- This shaft takes torque along a robot's upper arm to the joint that bends the wrist. Only tooth forces at its rear end bend it: about 0.8 kN on its own wheel, and about 0.95 kN on the inner shaft's wheel, which overhangs 12 mm behind the datum and bears on the cups inside this shaft.
- Datum: its rear end; distances run forward.
- 0 to 15 mm: a spur wheel, bore 34.98 mm, pressed on and keyed with a 5 x 5 x 14 key.
- 29 to 49 mm: needles running directly on it, 35 mm inside. They sit in an outer shaft with a 38 mm bore. This shaft is pushed through them from the rear.
- 17 to 33 and 67 to 83 mm: two needle cups inside it, 24 mm outside, pressed in from the rear. They carry an 18 mm shaft that runs right through.
- 806 to 828 mm: a splined hub, module 0.8, 41 teeth, which must slide off forwards.
- Torque 42 N m at peak; speed 2400 rpm.
- 1500 a year.

C45 tube, 35 mm outside and 22 mm inside, gives the needles their size and the inner shaft 2 mm of air all round. It is turned at the ends, ground, and hobbed for the spline. Only the journal under the outer needles is hardened.

Torque is no problem: at the neck behind the spline, 30.6 mm over the 22 mm bore, 42 N m makes 10 MPa. Bending makes at most 21 MPa, at the front cup, if the tooth forces of both wheels pull the same way. The key is loaded more, with 2.4 kN on 2 x 9 mm, or 134 MPa.

The rear bore is 23.98 mm, so that the cups grip. The first 17 mm are opened to 24.8 mm, so that they enter freely; the front cup is then pressed on through the rear one's seat. This leaves 2.1 mm of wall under the keyseat, the thinnest place that carries torque. Between the keyseat's end and the rear face only 0.5 mm is left; it carries none, and whatever milling breaks loose there is dressed off before the key goes in.

The spline's tips are 34.4 mm across and so pass through the needles. It is 20 mm long and ends at 827 mm, inside the hub. A 12 mm neck behind it lets the hob run out. The ground body's front edge, at 795 mm, has a 0.5 mm chamfer. When it reaches the outer needles, only the spline's tips guide the shaft in them, up to 0.3 mm off centre, and a square edge would catch the needles as the shaft is pushed through.

The model, in CadQuery:

```python
"""B shaft. z runs forward along it; its rear end, the brief's datum, is at z = 247."""

import math
import cadquery as cq

GRIP = 0.02
LEAD = 0.5
RACE_FIT = 0.005
KEY_PROUD = 2  # after DIN 6885; the hub's keyway is 0.3 deeper
HK1816 = (18, 24, 16)  # bore, outside, width

WHEEL_X = (247, 262)
D, BORE = 35, 22
START, END = 247, 1074
CUPS = (264, 314)  # two cups in the B shaft carry the T shaft's overhung wheel
TEETH, SPLINE_LENGTH = 41, 20
SPLINE_MODULE, SPLINE_PLAY, SPLINE_NECK = 0.8, 0.03, 12
WHEEL_KEY = (5, 5, 14)


def polar(radius, angle):
    return radius * math.cos(math.radians(angle)), radius * math.sin(math.radians(angle))


def half_tooth(module, teeth, radius, backlash):
    """Half the angle, in degrees, that a 20 degree involute tooth spans at a radius."""
    involute = lambda angle: math.tan(angle) - angle
    pressure, pitch_radius = math.radians(20), module * teeth / 2
    rolled = math.acos(min(pitch_radius * math.cos(pressure) / radius, 1))
    return math.degrees((math.pi * module / 2 - backlash) / (2 * pitch_radius) + involute(pressure) - involute(rolled))


def tip_radius(module, teeth):
    return module * (teeth / 2 + 1)


def spur_gaps(module, teeth, start, end, backlash=0.06):
    """The gaps of a spur gear about z, with a tooth on +x."""
    root, tip = module * (teeth / 2 - 1.25), tip_radius(module, teeth) + 0.1
    foot = max(root, module * teeth / 2 * math.cos(math.radians(20)))
    low, high = [
        [polar(r, side * (180 / teeth - half_tooth(module, teeth, r, backlash))) for r in (root, foot, (foot + tip) / 2, tip)]
        for side in (-1, 1)
    ]
    gap = (
        cq.Workplane("XY", origin=(0, 0, start))
        .moveTo(*low[0])
        .lineTo(*low[1])
        .threePointArc(low[2], low[3])
        .lineTo(tip + module, 0)
        .lineTo(*high[3])
        .threePointArc(high[2], high[1])
        .lineTo(*high[0])
        .close()
        .extrude(end - start)
    )
    angles = [(k + 0.5) * 360 / teeth for k in range(teeth)]
    return gap.newObject([gap.val().moved(cq.Location((0, 0, 0), (0, 0, 1), angle)) for angle in angles])


# After its ground body come a neck for the hob and the spline.
ground = (D - RACE_FIT) / 2
spline_start = END - SPLINE_LENGTH
spline_tip = tip_radius(SPLINE_MODULE, TEETH)
neck_start = spline_start - SPLINE_NECK
neck = (SPLINE_MODULE * (TEETH - 2) - 0.6) / 2
neck_edge = D / 2 - LEAD

# The needle cups' seat in the rear end, behind a mouth that lets them pass.
_, cup_d, cup_width = HK1816
mouth = (cup_d + 0.8) / 2
seat = (cup_d - GRIP) / 2
seat_end = CUPS[-1] + cup_width

shaft = (
    cq.Workplane("XZ")
    .polyline([
        (mouth, START),
        (ground - LEAD, START),
        (ground, START + LEAD),
        (ground, neck_start - (ground - neck_edge)),  # the ground body must enter the outer needles
        (neck_edge, neck_start),
        (neck, neck_start),
        (neck, spline_start),
        (spline_tip, spline_start),
        (spline_tip, END - LEAD),
        (spline_tip - LEAD, END),
        (BORE / 2, END),
        (BORE / 2, seat_end),
        (seat, seat_end),
        (seat, CUPS[0]),
        (mouth, CUPS[0]),
    ])
    .close()
    .revolve(360, (0, 0), (0, 1))
)

# A round-ended key on the +x side of the shaft.
width, height, length = WHEEL_KEY
key = (
    cq.Workplane("YZ", origin=(D / 2 + KEY_PROUD - height, 0, sum(WHEEL_X) / 2))
    .slot2D(length, width, 90)
    .extrude(height)
)
shaft = shaft.cut(key)

shaft = shaft.cut(spur_gaps(SPLINE_MODULE, TEETH, spline_start, END, SPLINE_PLAY))

result = shaft
```
